- Frame of a disc drive. It hangs in four rubber dampers and carries the spindle, the feed motor and two rods that guide a laser pickup.
- Datum: spindle axis; outer face z = 0; disc toward -z. Sizes in mm.
- Dampers: 7.5 necks, 1 wide grooves, at x -9.8 and 98, y -35.4 and 41.6, far side of groove at z -3. They enter from the corners.
- Spindle plate: seats at z -1.29, M2 screws at (0, 30.8), (2.8, -17), (-14.6, -10.4). The motor's bearing cup, 7.42 across, rises on the datum axis to z -0.5, and its 5.2 stub to z 2.2.
- Feed bracket: on the outer face, M2 at (13.2, 42.4), (59.6, 42.4). Its legs, y 31.6 to 45.4, and the 15 mm motor, on an axis at y 38, z -5.5, hang through the sheet between x 6.7 and 74.8.
- Motor flex: under the sheet at z -3.3. A tab 4.6 wide, turned 45 degrees, enters an ear's sunk wall at (-4.3, 35.7).
- Rods: 2.97 x 94, from x -3.4, at y 25.2 and -23.8, z -3.99. M1.6 tilt screws bear on them at x 86.6.
- Wire springs react here with about 5 N at each rod's inner end and 3 to 6 N at its outer end.
- The pickup sweeps x 4.6 to 89.3, y -26 to 37.3, and strikes its inner stop with 7.5 N.
- 500,000 a year, at low cost.

The damper grooves admit 1 mm, so I use 0.91 mm galvanised steel. At this volume it is blanked, drawn, lanced, pierced and tapped, and the sheet itself forms every holder.

The pickup's sweep takes out most of the middle. Side walls 6 mm deep, a deeper end wall and shallow beads round the spindle stiffen what is left. The ears are sunk 3 mm to the grooves, with 7.5 mm bores and 4.4 mm mouths that face the corners.

Each rod lies in two turned-down forks with 3.07 mm slots, between bent tabs that leave 0.6 mm at each end. The inner main fork also stops the pickup. Small hooks and slots hold the springs. The tab at the main rod's inner end stops at z -4.4, while the other three reach -5.5. At their length it would unfold to about 5.6 mm, and its window is 5.4 mm long. As it is, it unfolds to 4.5 mm, which leaves a 0.9 mm slot at its tip, as wide as the sheet is thick, and it still reaches 0.4 mm past the rod's axis. A longer window would crowd the spindle plate's peg.

The sheet alone is too thin for threads. Extruded collars bring the M2 threads to 2.0 mm, one diameter. Sunk pads seat the spindle plate 0.38 mm clear of the flat around them, and half-sheared pegs locate plate and bracket.

CAD program (build123d, mm):

```python
"""Chassis."""

from functools import cache
from math import ceil
from build123d import *

CUT = Mode.SUBTRACT
ON_BASE = (Align.CENTER, Align.CENTER, Align.MIN)
HANGING = (Align.CENTER, Align.CENTER, Align.MAX)
SHEET, BEND = 0.91, 0.8
LEFT, RIGHT, FRONT, BACK, RIM_CORNER = -17.8, 103.3, -40.6, 49.3, 2
END_RIM = 9
SIDE_RIM = 6
EAR_XS, EAR_YS, EAR_REACHES = (-9.8, 98), (-35.4, 41.6), (6.3, 5.5)
EAR_BORE, EAR_MOUTH, EAR_TIP, EAR_WALL, EAR_DROP = 7.5, 4.4, 6, 7.1, 3
BEAD_R, BEAD_W, BEAD_H, BEAD_SLOPE, PAD_DROP, PAD_D = 9.2, 2.2, 0.35, 35, 0.38, 6.2
CUP_HOLE, PEG_D, PEG_H = 8.9, 2, 0.5
LONG_PEG_D, COLLAR_H, TILT_COLLAR_H, COLLAR_WALL = 1.5, 1.1, 0.8, 0.55
DIMPLE, DIMPLE_PITCH, COIN_DEPTH = 0.45, 1.27, 0.08
MAIN_FORKS, SECOND_FORKS, FORK_DROP, FLANGE_Y, FLANGE_R = (4.6, 81), (7.9, 78.5), 7.4, -29.4, 2.5
STOP_DROP, HOOK_DROP, HOOK_Y, HOOK_XS, TAB_W = 5.5, 2.6, -35.1, (5, 81.9), 2.4
HUMP_XS, HUMP_YS, HUMP_SLOT = (19.8, 66.7), (-36.4, 46.6), (8.4, 1.5)
SPINDLE_SCREWS = [(0, 30.8), (2.8, -17), (-14.6, -10.4)]  # M2, the largest that a collar in this sheet holds over one diameter
SPINDLE_PEGS = [(-11.7, 25.2), (0.2, -23.8)]
BRACKET_SCREWS = [(13.2, 42.4), (59.6, 42.4)]
BRACKET_PEGS = [(20, 42.4), (53, 42.4)]
PLATE_T = 1.21
PLATE_R = 13
PLATE_Z = -(SHEET + PAD_DROP + PLATE_T)
ROD_D, MAIN_Y, SECOND_Y = 2.97, 25.2, -23.8
ROD_X = -3.4
ROD_L = 94
ROD_PLAY = 0.6
ROD_Z = PLATE_Z - ROD_D / 2
STOP_XS = (ROD_X - ROD_PLAY - SHEET, ROD_X + ROD_L + ROD_PLAY + SHEET)
ROD_SLOT = ROD_D + 0.1
TILT_X = 86.6
TILT_D = 1.6
WIRE_D = 0.9
UNDER_ROD = ROD_Z - (ROD_D + WIRE_D) / 2
FINGER_Y = 36.3
OUTER_FINGER_Y = 34.2
FLEX_TAB = Location((-4.3, 35.7), (0, 0, 45))


def outline(*corners):
    """A face through the corners, rounded where they have a radius."""
    area = sum(a[0] * b[1] - a[1] * b[0] for a, b in zip(corners, corners[1:] + corners[:1]))
    face = Face(Wire.make_polygon([c[:2] for c in corners[::1 if area > 0 else -1]]))
    for x, y, radius in (c for c in corners if len(c) == 3):
        face = face.fillet_2d(radius, [face.vertices().sort_by_distance((x, y, 0))[0]])
    return face


def block(x0, x1, y0, y1, z0, z1):
    return Solid.make_box(x1 - x0, y1 - y0, z1 - z0, Plane((x0, y0, z0)))


FORKS = [(MAIN_FORKS[0], 28.9, 0, 17, FORK_DROP, 0), (MAIN_FORKS[1], 28.1, 180, 14.2, FORK_DROP, 0)]
LANCES = [  # each with its window: length, width, sideways shift
    ((STOP_XS[0], 23.8, 180, 2, 4.4, 0), (5.4, 8.2, 2.2)),  # shorter than the other stops, so that it unfolds within its window
    ((STOP_XS[0], SECOND_Y + 0.5, 180, TAB_W, STOP_DROP, 0), (7.2, 4.3, 0)),
    ((STOP_XS[1], MAIN_Y, 0, TAB_W, STOP_DROP, 0), (7, 4.3, 0)),
    ((STOP_XS[1], SECOND_Y + 0.5, 0, TAB_W, STOP_DROP, 0), (7, 4.3, 0)),
    ((HOOK_XS[0], HOOK_Y, 0, TAB_W, HOOK_DROP, 2.7), (7, 4.3, 0)),
    ((HOOK_XS[1], HOOK_Y, 180, TAB_W, HOOK_DROP, 2.9), (7.5, 4.3, 0)),
]
NOTCHES = [  # boxes that are cut from the walls
    (LEFT, RIGHT - 4, FRONT - 1, FRONT + 3, -END_RIM, -SIDE_RIM), (LEFT, RIGHT - 4, BACK - 3, BACK + 1, -END_RIM, -SIDE_RIM),
    (LEFT, 0, FRONT - 1, -26, -END_RIM, -EAR_DROP - SHEET), (LEFT, 0, 32, BACK + 1, -END_RIM, -EAR_DROP - SHEET),
    (88, RIGHT + 1, FRONT - 1, -25.4, -END_RIM, -EAR_DROP - SHEET), (88, RIGHT + 1, 31.4, BACK + 1, -END_RIM, -EAR_DROP - SHEET),
    (RIGHT - 2, RIGHT + 1, -13.5, -10, -3, 1), (RIGHT - 2, RIGHT + 1, 10.6, 14.4, -3, 1),
    (SECOND_FORKS[0] - 2, SECOND_FORKS[1] + 2, FLANGE_Y - 2, FLANGE_Y + FLANGE_R, -END_RIM, -3.5),
    (2.8, 5, FINGER_Y - 1.3, FINGER_Y + 1.2, -SHEET - WIRE_D, 1), (2.8, 5, FINGER_Y - 1.3, FINGER_Y + 1.2, -END_RIM, -4),
    (80, 82.1, OUTER_FINGER_Y - 0.9, OUTER_FINGER_Y + 1.1, UNDER_ROD - WIRE_D / 2, 1),
    *[(x - 2, x + 2, y - ROD_SLOT / 2, y + ROD_SLOT / 2, -END_RIM, 1) for y, forks in ((MAIN_Y, MAIN_FORKS), (SECOND_Y, SECOND_FORKS)) for x in forks],
]
FLEX_SLOT = FLEX_TAB * block(-2.5, 2.5, -1.5, 1.5, -END_RIM, 1)


def ears():
    """Centre, outward signs and reach of each damper ear."""
    return [(x, y, sx, sy, reach) for x, sx, reach in zip(EAR_XS, (-1, 1), EAR_REACHES) for y, sy in zip(EAR_YS, (-1, 1))]


def tab_relief(depth, drop, foot):
    """Section of the room above a turned-down tab, whose outer face is at x = 0."""
    end = [(-depth, -drop - depth, BEND + depth), (foot, -drop - depth), (foot, 1)] if foot else [(-depth, -drop), (0.5, -drop), (0.5, 1)]
    return outline((-2, 1), (-2, -depth), (-depth, -depth, BEND + SHEET - depth), *end)


@cache
def chassis_form(depth):
    """All that lies under the drawn surface: depth is 0 for the sheet's outer face, SHEET for its inner one."""
    corner, wall = RIM_CORNER - depth, EAR_WALL + depth
    x0, x1, y0, y1 = EAR_XS[0] + wall, EAR_XS[1] - wall, EAR_YS[0] + wall, EAR_YS[1] - wall
    front, back, right, left = FRONT + depth, BACK - depth, RIGHT - depth, LEFT - 3
    with BuildPart() as form:
        with BuildSketch(Plane.XY.offset(-END_RIM)):
            add(outline((left, y0), (x0, y0, wall), (x0, front, corner), (x1, front, corner), (x1, y0, wall), (right, y0, corner),
                        (right, y1, corner), (x1, y1, wall), (x1, back, corner), (x0, back, corner), (x0, y1, wall), (left, y1)))
        extrude(amount=END_RIM - depth)
        fillet(edges().group_by(Axis.Z)[-1].sort_by(Axis.X)[1:], BEND + SHEET - depth)
        add(block(RIGHT - 4, right, -10, 10.6, -3, 0.5))  # the middle of the end wall stands up unbent
        for x, y, sx, sy, reach in ears():
            root_x = min(reach, RIGHT - RIM_CORNER - x) if sx > 0 else reach
            root_y = min(5.7, sy * ((BACK if sy > 0 else FRONT) - y) - RIM_CORNER)
            tip_y, deep = 5.7 if sy > 0 else 5.3, -EAR_WALL - 1.5
            plan = [(deep, deep), (root_x, deep), (root_x, -6.3), (reach, -4.1), (reach, EAR_TIP - reach), (EAR_TIP - tip_y, tip_y), (-4.1, tip_y), (-6.3, root_y), (deep, root_y)]
            with BuildPart(mode=Mode.PRIVATE) as ear:
                with BuildSketch(Plane.XY.offset(-EAR_DROP - depth)):
                    with Locations((sx * 10, sy * 10)):
                        RectangleRounded(20 + 2 * wall, 20 + 2 * wall, wall)
                extrude(amount=EAR_DROP + 1)
                fillet(edges().group_by(Axis.Z)[0], BEND + depth)
                recess = ear.part
                with BuildSketch(Plane.XY.offset(-END_RIM)):
                    add(outline(*[(sx * u, sy * v) for u, v in plan]))
                extrude(amount=END_RIM - EAR_DROP + BEND, mode=Mode.REPLACE)
                add(recess, mode=CUT)
            add(Pos(x, y) * ear.part)
        # Stiffening beads round the spindle
        with BuildSketch(Plane.XY.offset(-depth)):
            for start, arc in ((84, 215), (-28, 88)):
                SlotArc(Edge.make_circle(BEAD_R, start_angle=start, end_angle=start + arc), BEAD_W)
            for path in (((-6.6, 6.4), (-15.3, 14.6), (-15.3, 28.2)), ((-5.7, -7.2), (-15, -21), (-15, -22.8))):
                for a, b in zip(path, path[1:]):
                    SlotArc(Edge.make_line(a, b), BEAD_W - 0.1)
        extrude(amount=BEAD_H, taper=BEAD_SLOPE)
        # Sunk pads that carry the spindle plate
        with BuildSketch(Plane.XY.offset(-depth)):
            with Locations(SPINDLE_SCREWS):
                Circle(PAD_D / 2 - 0.2)
            with Locations(SPINDLE_SCREWS[2]):
                Rectangle(8, PAD_D - 0.4, align=(Align.MAX, Align.CENTER))
            add(outline((-1.4, 22.7, 0.6), (2, 22.7, 0.6), (2, 30), (-1.4, 30)))
            add(outline((-2.2, -17, 0.6), (-2.2, -26.2, 0.6), (2.2, -26.2, 0.6), (2.2, -17)))
        extrude(amount=-PAD_DROP, mode=CUT)
        # Rod forks, rod stops and spring hooks
        for x, y, heading, width, drop, foot in FORKS + [tab for tab, window in LANCES]:
            relief = Location((x, y), (0, 0, heading)) * (Plane.XZ.offset(-width / 2) * tab_relief(depth, drop, foot))
            extrude(relief, width, mode=CUT)
        with BuildLine() as flange:
            FilletPolyline((SECOND_FORKS[0], -19), (SECOND_FORKS[0], FLANGE_Y), (SECOND_FORKS[1], FLANGE_Y), (SECOND_FORKS[1], -19), radius=FLANGE_R)
        sweep(Pos(SECOND_FORKS[0], -19) * (Plane.XZ * tab_relief(depth, FORK_DROP, 0)), flange.line, mode=CUT)
    return form.part


@cache
def chassis_openings():
    """What is pierced from above after drawing."""
    clear, root = 0.2, -BEND - SHEET  # the punches pass clear of the walls
    (a, b), (c, d) = [(left + clear, right - clear) for left, right in (MAIN_FORKS, SECOND_FORKS)]
    flange, corner, end_wall = FLANGE_Y + clear, FLANGE_R - clear, RIGHT - SHEET - clear
    with BuildSketch() as openings:
        add(outline((2.8, 43.3, 2), (2.8, 37.4), (a, 37.4), (a, 20.4), (2.7, 20.4), (2.7, 15.6), (3.6, 15.6), (3.6, 0), (6.9, 0), (6.9, -15.4),
                    (6, -15.4), (6, -19), (c, -19), (c, flange, corner), (d, flange, corner), (d, -19), (89.6, -19, 1.3), (89.6, -13.5, 1.5),
                    (end_wall, -13.5), (end_wall, 14.4), (93, 14.4, 2), (87, 21, 2), (b, 21), (b, 35.2), (82.1, 35.2), (82.1, 45.8, 4),
                    (71.5, 45.8), (71.5, 47.4), (62.5, 47.4, 0.5), (62.5, 39.7, 0.5), (9.6, 39.7, 0.5), (9.6, 43.3, 0.5)))
        Circle(PLATE_R, mode=CUT)
        Circle(CUP_HOLE / 2)
        for (x, y, heading, width, drop, foot), (length, across, shift) in LANCES:
            sides, end = (shift - across / 2, shift + across / 2), root + length
            add(Location((x, y), (0, 0, heading)) * outline((root, sides[0], 0.4), (end, sides[0], 0.4), (end, sides[1], 0.4), (root, sides[1], 0.4),
                                                            (root, width / 2), (foot or clear, width / 2), (foot or clear, -width / 2), (root, -width / 2)))
        with Locations([(x, y) for x in HUMP_XS for y in HUMP_YS][:3]):
            RectangleRounded(*HUMP_SLOT, 0.4)
        with Locations((100, MAIN_Y)):
            Circle(1)
    return openings.sketch


def chassis_trim():
    """What is trimmed from the outline: the ears' mouths and the spindle end."""
    with BuildSketch() as trim:
        for x, y, sx, sy, reach in ears():
            with Locations(Location((x, y), (0, 0, sy * (90 - 45 * sx)))):
                Circle(EAR_BORE / 2)
                Rectangle(6, EAR_MOUTH, align=(Align.MIN, Align.CENTER))
        ear_end, y0, y1 = EAR_XS[0] - EAR_REACHES[0], EAR_YS[0] + EAR_WALL + 3, EAR_YS[1] - EAR_WALL - 3.3
        add(outline((LEFT - 4, FRONT), (ear_end, FRONT), (ear_end, y0 - 2), (LEFT, y0), (LEFT, y1), (ear_end, y1 + 2), (ear_end, BACK), (LEFT - 4, BACK)))
    return trim.sketch


COLLARS = [*[(at, 2, -SHEET - COLLAR_H, -SHEET) for at in BRACKET_SCREWS], *[(at, 2, -PAD_DROP, COLLAR_H - PAD_DROP) for at in SPINDLE_SCREWS],
           *[((TILT_X, y), TILT_D, -SHEET - TILT_COLLAR_H, -SHEET) for y in (MAIN_Y, SECOND_Y)]]


def collars(wall):
    return [Solid.make_cylinder(thread / 2 + wall, high - low, Plane((*at, low))) for at, thread, low, high in COLLARS]


@cache
def chassis_skins():
    """The outer and the inner form, with their half-sheared pegs and coined marks."""
    forms = []
    for depth in (0, SHEET):
        with BuildPart() as form:
            add(chassis_form(depth))
            with Locations([(x, y, -depth) for x, y in BRACKET_PEGS]):
                Cylinder(PEG_D / 2, PEG_H, align=ON_BASE)
            with Locations((*SPINDLE_PEGS[0], -depth)):  # it stands off the pads, so it is extruded longer and slimmer
                Cylinder(*((LONG_PEG_D / 2, PEG_H + PAD_DROP) if depth else (PEG_D / 2, PEG_H)), align=HANGING, mode=CUT)
            with Locations((*SPINDLE_PEGS[1], -depth - PAD_DROP)):
                Cylinder(PEG_D / 2, PEG_H, align=HANGING, mode=CUT)
            if not depth:
                with Locations((TILT_X, MAIN_Y), (TILT_X, SECOND_Y)):
                    Cylinder(PAD_D / 2, 2 * COIN_DEPTH, mode=CUT)
                for x, y, sx, sy, reach in ears():
                    with Locations((x, y, -EAR_DROP)), PolarLocations(EAR_BORE / 2, 5, sy * (90 - 45 * sx) + 60, 300):
                        Box(1.8, 2, 2 * COIN_DEPTH, mode=CUT)
        forms.append(form.part)
    return forms


@cache
def plain_chassis():
    outer, inner = chassis_skins()
    with BuildPart() as chassis:
        add(outer)
        add(inner, mode=CUT)
        extrude(chassis_openings() + chassis_trim(), END_RIM + 1, both=True, mode=CUT)
        add([FLEX_SLOT, *(block(*notch) for notch in NOTCHES)], mode=CUT)
        add(collars(COLLAR_WALL))
        add([Solid.make_cylinder(thread / 2, 6, Plane((*at, -3))) for at, thread, low, high in COLLARS], mode=CUT)
    return chassis.part


@cache
def dimples():
    """The flat is planished with a grid of small pyramids, wherever a whole one has room."""
    flats = plain_chassis().faces().filter_by_position(Axis.Z, -0.01, 0.01).filter_by(Plane.XY)
    rows, found = range(ceil(FRONT / DIMPLE_PITCH), ceil(BACK / DIMPLE_PITCH)), []
    for shift in (-DIMPLE, DIMPLE):
        lines = Compound([Edge.make_line((LEFT, j * DIMPLE_PITCH + shift), (RIGHT, j * DIMPLE_PITCH + shift)) for j in rows])
        runs = [run.bounding_box() for run in Compound(flats).intersect(lines).edges()]
        found.append({(i, round(run.min.Y / DIMPLE_PITCH)) for run in runs for i in range(ceil((run.min.X + DIMPLE) / DIMPLE_PITCH), ceil((run.max.X - DIMPLE) / DIMPLE_PITCH))})
    pyramid = Pos(0, 0, -COIN_DEPTH) * Solid.make_loft([Vertex(0, 0, 0), Wire.make_rect(2 * DIMPLE, 2 * DIMPLE, Plane.XY.offset(2 * COIN_DEPTH))], ruled=True)
    return [Pos(i * DIMPLE_PITCH, j * DIMPLE_PITCH) * pyramid for i, j in sorted(found[0] & found[1])]


with BuildPart() as chassis:
    add(plain_chassis())
    add(dimples(), mode=CUT)

result = chassis.part
```
